In a two-pole contactor for damp distribution boards, four fixed conductors each join a contact to a wire terminal and carry 20 A; that makes 1.2 million a year. Measured forward from the case's back (x) and outward from its middle (y), each holds a contact rivet with a 1.8 mm shank on a face at x 10.2, y 7.2, passes forward through a slot from y 19.9 to 21.3, and offers a face at x 17.2 to the tip of an M4 screw at y 34.3. Tightened to 1.2 N m, the screw draws up a cage, 5 mm wide inside and 6 mm long in y, that presses a stranded wire on the conductor's back with 1.2 N m / (0.2 x 4 mm) = 1.5 kN; the walls leave a room 7.4 mm wide, from y 4.4 to 39.

Copper keeps the heat of 20 A low: the 4.8 x 1.2 mm strip carries 20 / 5.76 = 3.5 A/mm². A progressive die trims it and bends it into a Z, with inside radii of 1 mm. A 2 µm silver flash keeps the clamped face conductive in damp air.

The width of 4.8 mm leaves 0.1 mm on each side in the cage. Elsewhere the bar must fill its room, because the screw's torque tries to turn it. Two pairs of ears therefore widen it to 7 mm. They span 17.8 mm from end to end, so the walls take about 1,200 / 17.8 = 67 N. The front ears stop 0.5 mm short of the cage, which slides on from the plain outer end.

Three grooves, 0.2 mm deep, lie across the wire on the back face and bite its strands. A 1.8 mm hole takes the rivet's shank.

CAD program (build123d, mm):

```python
"""Fixed bar. A Z from the fixed tip to the terminal; its ears lie between side wall and barrier and take the screw's torque."""

from build123d import *

CUT = Mode.SUBTRACT
DRAFT = 0.5
PLAY = 0.2  # running clearance of moulded pieces
TOP = 40.5
STEP = 31
ROOF = 39
POLE_Y = 34.3
POWER = dict(d=4, pitch=0.7, length=7.5, tip=17.2, strip=1, window=5, long=6, opening=4.2, wall=(ROOF, TOP))
BAR_T, BAR_W, BAR_R, BAR_X, BAR_END, RISER_Y, BAR_TOP = 1.2, 4.8, 1, 9, 4.6, 20, 38.1
BAR_EAR_W, REAR_EAR_Y, FRONT_EAR_Y = 7, (13, 17), (25, STEP - PLAY)
GROOVE_L, GROOVE_W, GROOVE_DEEP, GROOVE_Y = 3, 0.6, 0.2, [POLE_Y + 2.4 * n for n in (-1, 0, 1)]
TIP_SHANK = 1.8
TIP_Y = 7.2


def rectangle(x0, x1, y0, y1):
    return [(x0, y0), (x1, y0), (x1, y1), (x0, y1)]


def draw(sketch, z0, z1, mode=Mode.ADD, draft=DRAFT):
    """Extrudes a sketch from z0 to z1, narrowing by the draft."""
    root = Plane(origin=(0, 0, z0), z_dir=(0, 0, z1 - z0))
    solids = [Solid.extrude(face.moved(Pos(Z=z0)), (0, 0, z1 - z0)) for face in sketch.faces()]
    if draft:
        solids = [solid.draft(solid.faces().filter_by(Axis.Z, reverse=True), root, draft) for solid in solids]
    add(solids, mode=mode)


def prism(points, z0, z1, mode=Mode.ADD, draft=DRAFT):
    with BuildSketch() as outline:
        Polygon(*points, align=None)
    draw(outline.sketch, z0, z1, mode, draft)


def block(x0, x1, y0, y1, z0, z1, mode=Mode.ADD, draft=DRAFT):
    prism(rectangle(x0, x1, y0, y1), z0, z1, mode, draft)


rear, front = BAR_X + BAR_T / 2, POWER["tip"] - BAR_T / 2
riser = RISER_Y + BAR_T / 2
with BuildPart() as bar:
    with BuildSketch():
        with BuildLine():
            FilletPolyline((rear, BAR_END), (rear, riser), (front, riser), (front, BAR_TOP), radius=BAR_R + BAR_T / 2)
        trace(line_width=BAR_T)
    extrude(amount=BAR_W / 2, both=True)
    for leg, span in ((rear, REAR_EAR_Y), (front, FRONT_EAR_Y)):
        block(leg - BAR_T / 2, leg + BAR_T / 2, *span, -BAR_EAR_W / 2, BAR_EAR_W / 2, draft=0)
    with BuildSketch(Plane.YZ.offset(BAR_X)):
        with Locations((TIP_Y, 0)):
            Circle(TIP_SHANK / 2)
    extrude(amount=BAR_T, mode=CUT)

    # Grooves that bite the wire
    with BuildSketch(Plane.YZ.offset(front - BAR_T / 2)):
        with Locations(*[(y, 0) for y in GROOVE_Y]):
            Rectangle(GROOVE_W, GROOVE_L)
    extrude(amount=GROOVE_DEEP, mode=CUT)

result = bar.part
```
